The back of a mains-powered bench instrument needs a wall that carries its exhaust fan and mains inlet, 2,000 a year. From the middle of the body, its rear edge and the bench, it stands on a steel plate at height 38 with M4 threads at x -100, 0 and 100, 15 in front of the rear edge, between cover sides whose inner faces are at x ±163.5 and whose feet turn in to x ±142 along the plate; the cover's rear lip, 1.5 thick and flush with the rear edge, hangs behind it from 298 down to 272, is rounded at the top to a radius of 8, and takes M3 screws at x ±110, height 279. The inlet snaps into an opening of 28 × 48 in 1.5 mm sheet at x 122, height 85, and the fan, 92 square with screws 82.5 apart, blows out at x 20, height 223, where fingers must be kept from its blades.

The inlet's clips ask for 1.5 mm, and that is also stiff enough for a light fan, so the whole wall is one laser-cut galvanised sheet with a single bend. The bare zinc makes contact with the plate it is screwed to, which earths it.

The foot turns forward along the plate for its three screws. Its corners are cut away by 23 mm, so the cover's feet pass beside it. At 326 mm wide the panel has 0.5 mm at each side, and the cover drops over it.

For the fan I cut the grille straight into the sheet: eleven upright slots 5 wide with 2 mm bars. They keep a finger out and leave some two thirds of the fan's ring open. Two holes of 4.2 take pressed-in M3 nuts for the cover's lip, where no hand can reach behind.

The part in build123d (millimetres):

```python
"""Rear panel. x = 0 is the middle of the body and z = 0 the bench; the body's rear edge lies at y = 365, and its front toward -y."""

from math import acos, sin
from build123d import *

half_width = 165
belt_z = 38
body_rear = 365
cover_t = 1.5
cover_z = 298
cover_rear_r = 8
lip_screws, lip_screw_z, rear_screws, rear_screw_y = (-110, 110), 279, (-100, 0, 100), 350
inlet_x, inlet_z = 122, 85  # IEC 60320 C14
fan_at = (20, 223)
fan_pitch = 82.5
fan_r = 44
CUT = Mode.SUBTRACT


def block(x0, x1, y0, y1, z0, z1):
    return Solid.make_box(x1 - x0, y1 - y0, z1 - z0, Plane((x0, y0, z0)))


def rod(at, way, d, length):
    return Solid.make_cylinder(d / 2, length, Plane(at, z_dir=way))


def bent(points, t, radii=None):
    """The section of a bent sheet along its middle line; the inside radius is one thickness unless given."""
    with BuildSketch() as s:
        with BuildLine():
            FilletPolyline(*points, radius=[r + t / 2 for r in radii or [t] * (len(points) - 2)])
        trace(line_width=t)
    return s.sketch


fan_screws = [(fan_at[0] + x * fan_pitch / 2, fan_at[1] + z * fan_pitch / 2) for x in (-1, 1) for z in (-1, 1)]

y, low, half = body_rear - 1.5 * cover_t, belt_z + cover_t / 2, half_width - cover_t - 0.5
with BuildPart() as p:
    with BuildSketch(Plane.YZ):
        add(bent([(rear_screw_y - 8, low), (y, low), (y, cover_z - cover_rear_r - 2)], cover_t))
    extrude(amount=half, both=True)
    add([block(x, x + 30, 0, body_rear, belt_z, belt_z + 4) for x in (-half - 7, half - 23)], mode=CUT)
    add([rod((x, rear_screw_y, belt_z), (0, 0, 1), 4.5, cover_t) for x in rear_screws], mode=CUT)
    with BuildSketch(Plane.XZ.offset(-body_rear)):
        with Locations((inlet_x, inlet_z)):
            Rectangle(28, 48)
        with Locations([(x, lip_screw_z) for x in lip_screws]):
            Circle(2.1)
        with Locations(fan_screws):
            Circle(2.75)
        for x in range(-35, 36, 7):  # the fan's grille
            with Locations((fan_at[0] + x, fan_at[1])):
                SlotOverall(round(2 * fan_r * sin(acos(x / fan_r))), 5, rotation=90)
    extrude(amount=2 * cover_t, mode=CUT)

result = p.part
```
